Finished tablets stand on the turning die table of our press and must be guided off it into a chute. This fixed blade does that. Take the turret axis as origin, x along the chute's centre line, y in the direction in which the tablets pass it. Heights are above the table.

- **Tablets:** up to 25 mm across, 2 to 7 mm thick, about 5 g, on radius 185 at 2.1 m/s. They are fully ejected from 12° before the chute's centre line.
- **Chute:** begins at radius 228, 87 mm wide inside.
- **Support:** the feeder's upright side face, from (196, 85) to (305, 157), reaching 21 mm high.
- **Overhead:** a dust nozzle hangs between feeder and chute, its underside at 16 mm.
- **Table:** 450 mm across. The blade must not touch it.

Tablets chip easily, so turn them gently. The blade comes off with the feeder, which is lifted 4 mm off its pins before it slides out, and is washed. Expect 40 a year.

A tablet chips if it is stopped, so the blade only turns it. The first length meets a 25 mm tablet about 11° before the chute's centre line, just after ejection ends, and stands at some 25° to its path. The next length lies at 34° to the chute and ends just before it, inside the line of its wall.

The tip's working edge lies at radius 167. A tablet's inner edge is at 172.5, so none can pass inside it. The lower edge runs 0.5 mm above the table: clear of it, yet too low for a 2 mm tablet to slip under. An upper edge at 14 mm all along would pass 2 mm below the nozzle. That is enough at work, but not when the feeder comes off: lifted 4 mm with it, the blade would strike the nozzle, for want of 2 mm. So the upper edge lies at 10 mm from the tip to just past the bend at the feeder, for that bend begins under the nozzle's edge. It still stands 3 mm above the thickest tablet, and slides out 2 mm below the nozzle. The foot with the screws lies beside the nozzle and is 14 mm high.

One strip of 5 mm 316L does it all, laser-cut and bent three times with 5 mm inside radii. From the chute it leads back under the nozzle to the feeder's side, where two M4 screws hold it. The strip has no joints of its own to collect powder, and the steel stands washing.

CAD program (CadQuery, mm):

```python
"""Takeoff blade. The origin is the brief's, but x and y are the feeder's: the chute's centre line lies 196 degrees counterclockwise from x."""

from math import atan2, cos, degrees, radians, sin
import cadquery as cq


def polar(r, angle, about=(0, 0)):
    return about[0] + r * cos(radians(angle)), about[1] + r * sin(radians(angle))


def heading(a, b):
    return degrees(atan2(b[1] - a[1], b[0] - a[0]))


CHUTE_AT = 202
FEEDER_TURN = 6
FEEDER_SIDE = [(165, -136), (250, -235), (250, -300), (115, -487)]
BLADE = 5
BLADE_H = 14  # upper edge of the foot
LOW_H = 10  # upper edge from the tip to the foot: lifted 4 with the feeder, it passes under the nozzle at 16
FOOT_START = 14  # along the feeder's face, between the bend and the screws
TAKE_OFF_SCREWS = (22, 42)
TAKE_OFF = [(220, 31), (198, 16), (158, -38)]  # knee, bend and tip, along and across the chute: tablets leave at 34 degrees, inside its wall
CLEAR = {3: 3.4, 4: 4.5, 5: 5.5, 6: 6.6, 8: 9, 10: 11, 12: 13.5, 16: 17.5}


def shape(points):
    """A closed outline; a third number rounds that corner."""
    flat = [p[:2] for p in points]
    outline = cq.Sketch().polygon(flat + flat[:1])
    for x, y, r in (p for p in points if len(p) == 3):
        outline = outline.reset().vertices(cq.selectors.NearestToPointSelector((x, y, 0))).fillet(r)
    return outline.reset()


def folded(line, t, start, end):
    """Sheet of thickness t lying left of a line, bent with an inside radius of t."""
    ways = [heading(a, b) for a, b in zip(line, line[1:])]
    near, far = [line[0]], [polar(t, ways[0] + 90, line[0])]
    for point, before, after in zip(line[1:], ways, ways[1:]):
        bend = (after - before + 180) % 360 - 180
        near.append((*point, 2 * t if bend > 0 else t))
        far.append((*polar(t / cos(radians(bend / 2)), before + bend / 2 + 90, point), t if bend > 0 else 2 * t))
    outline = shape(near + [line[-1], polar(t, ways[-1] + 90, line[-1])] + far[::-1])
    return cq.Workplane("XY", origin=(0, 0, start)).placeSketch(outline).extrude(end - start)


def blade_seat(side):
    """On the feeder's slanted right (1) or left (-1) face: x runs outward along the face from its inner corner."""
    inner, outer = ((side * x, y) for x, y in FEEDER_SIDE[:2])
    return cq.Location((*inner, 0), (0, 0, 1), heading(inner, outer))


def spot(place, x, y):
    return (place * cq.Location((x, y, 0))).toTuple()[0][:2]


seat = blade_seat(-1)
chute = cq.Location((0, 0, 0), (0, 0, 1), CHUTE_AT - FEEDER_TURN)
line = [spot(seat, x, 0) for x in (TAKE_OFF_SCREWS[1] + 10, 2)] + [spot(chute, *at) for at in TAKE_OFF]

screws = (
    cq.Workplane("XZ", origin=(0, 1, 0))
    .pushPoints([(x, BLADE_H / 2) for x in TAKE_OFF_SCREWS])
    .circle(CLEAR[4] / 2)
    .extrude(BLADE + 2)
)
relief = cq.Workplane("XY", origin=(FOOT_START - 150, -110, LOW_H)).box(150, 120, BLADE_H, centered=False)  # over all but the foot
blade = folded(line, BLADE, 0.5, BLADE_H).cut(screws.val().moved(seat)).cut(relief.val().moved(seat))

result = blade
```
